An open, greased ball screw on a robot turns at up to 1,840 rpm and throws grease backward. Catch it.

- Datum: the screw's axis, and the motor end of its bearing housing; lengths run along the screw.
- The housing is 144 mm long. Its flat back lies 92 mm from the axis and has four M6 threads, at 45 and 115 mm, 30 mm either side of the middle.
- Two 10 mm access holes in that back, at 38 and 90 mm, should be covered too.
- The screw's back needs cover up to at least 520 mm.
- A nut block travels along the screw and reaches 60.3 mm from the axis toward the guard. It must never touch.
- The walls of a moving crank pass on both sides, 262 mm apart.
- No load but its own weight and the robot's jolts. 150 a year.

A shallow channel of 3.04 mm S235 sheet, laser-cut and bent twice, catches the grease and holds itself up from the housing alone.

It starts at 25 mm, so it covers both access holes, and ends at 600 mm. Over the housing it is a flat tongue about 92 mm wide with four 6.6 mm holes. The lips begin at 150 mm, 6 mm past the housing's end, because they fold toward the screw and would otherwise hit it.

Beyond the housing the guard hangs free for about 450 mm. Lips 28 mm deep make the 110 mm wide sheet about a hundred times stiffer than a flat strip, and they keep grease from running off the sides. The guard as a whole gains at most about tenfold, because the tongue is flat from the screws at 115 mm to the lips at 150 mm, and bends most there. A jolt of 1 g still moves the free end less than 1 mm toward the screw. The lips' edges stay 67 mm from the screw's axis, so the nut block passes with nearly 7 mm to spare. The width leaves ample room inside the crank.

The model, in CadQuery:

```python
"""Screw guard."""

import cadquery as cq


def grid(dx, dy, o=(0, 0)):
    return [(o[0] + a * dx / 2, o[1] + b * dy / 2) for a, b in ((-1, -1), (1, -1), (1, 1), (-1, 1))]


CLEAR = {4: 4.5, 5: 5.5, 6: 6.6, 8: 9, 10: 11, 12: 13.5, 16: 17.5, 20: 22}

HOUSING_H = 144
GUARD_SCREWS = grid(60, 70, (0, 80))
GUARD_T, GUARD_HALF, GUARD_LIP, GUARD_L = 3.04, 55, 28, 600


def guard():
    """The grease guard behind the ball screw; its lips begin past the housing's end.
    Y runs along the screw from the housing's motor end; z = 0 is the housing's back, 92 from the screw's axis, which lies toward -Z."""
    r = 4
    bend = GUARD_HALF - r - GUARD_T
    narrow = bend - 2
    inside = GUARD_HALF - GUARD_T
    bottom = GUARD_T - GUARD_LIP
    start = HOUSING_H + 6

    plate = (
        cq.Workplane("XY", origin=(0, 25, 0))
        .box(2 * narrow, start - 25, GUARD_T, centered=(True, False, False))
        .edges("|Z and <Y")
        .fillet(8)
        .faces(">Z")
        .workplane(origin=(0, 0, GUARD_T))
        .pushPoints(GUARD_SCREWS)
        .hole(CLEAR[6])
    )

    channel = (
        cq.Workplane("XZ", origin=(0, start, 0))
        .moveTo(GUARD_HALF, bottom)
        .lineTo(GUARD_HALF, -r)
        .tangentArcPoint((bend, GUARD_T), relative=False)
        .lineTo(-bend, GUARD_T)
        .tangentArcPoint((-GUARD_HALF, -r), relative=False)
        .lineTo(-GUARD_HALF, bottom)
        .lineTo(-inside, bottom)
        .lineTo(-inside, -r)
        .tangentArcPoint((-bend, 0), relative=False)
        .lineTo(bend, 0)
        .tangentArcPoint((inside, -r), relative=False)
        .lineTo(inside, bottom)
        .close()
        .extrude(-(GUARD_L - start))
        .faces("<Z")
        .edges("|X")
        .fillet(6)
    )
    return plate.union(channel)


result = guard()
```
